Under each leg of a boat's bow mast, a foot passes the mast's load into a plastic deck.

Datum: the centre of the leg on the deck's surface.
- The leg is a 14 mm stainless tube, 1.5 mm thick. It leans forward 35 degrees from plumb. Both legs are one bent tube without openings.
- Under the deck lie two M5 tapped holes, 15 mm to each side of the datum, in line across the boat. Their screws have 9.5 mm button heads.
- A 100 N grab at the antenna gives about 150 N of pull along the leg, or 7 N m of sideways moment.
- The deck there slopes about 13 degrees down outboard and 4 degrees down forward. It is only slightly curved and is bedded in sealing compound.
- Salt water and sun; painted together with the mast.
- 240 a year, two for each boat.

A plain disc is enough here: 46 mm across, laser-cut from 4 mm 316 so that it welds to the leg.

With the screws across the boat and the leg leaning forward, the long axis of the leg's oval print points away from the screw heads, though the deck's slope turns it about 20 degrees from fore and aft. About 3 mm is left between head and tube for the weld.

For 7 N m sideways the disc tips on its edge, 38 mm from the far screw, which then pulls 184 N. The edge pushes back as hard, 16 mm from the tube, and bends the plate more than the screw does over its 8 mm: 2.9 N m over 117 mm³ is 25 MPa. The thickness is there for flatness after welding rather than for strength.

The 5.5 mm holes leave 5 mm to the rim. A 5 mm hole in the middle vents the tube; with both ends closed, hot air would blow out through the last weld.

The model, in FreeCAD:

```python
"""Bow hoop foot."""

import FreeCAD as App
import Part
from FreeCAD import Vector

CLEAR = {2: 2.4, 3: 3.4, 4: 4.5, 5: 5.5, 6: 6.6, 8: 9}  # clearance holes
PLATE = 4  # thickness of the disc
FOOT_D = 46
FOOT_SCREW = 15
VENT = 5


def drilled(shape, d, depth, *places):
    """Cut a hole down from each place."""
    holes = [Part.makeCylinder(d / 2, depth + 1, place - Vector(0, 0, depth)) for place in places]
    return shape.cut(holes)


def spots(points, z=0.0):
    return [Vector(x, y, z) for x, y in points]


hole = VENT

foot = Part.makeCylinder(FOOT_D / 2, PLATE)
foot = drilled(foot, hole, PLATE, Vector(0, 0, PLATE))
foot = drilled(foot, CLEAR[5], PLATE, *spots([(-FOOT_SCREW, 0), (FOOT_SCREW, 0)], PLATE))

result = foot.removeSplitter()
Part.show(result)
```
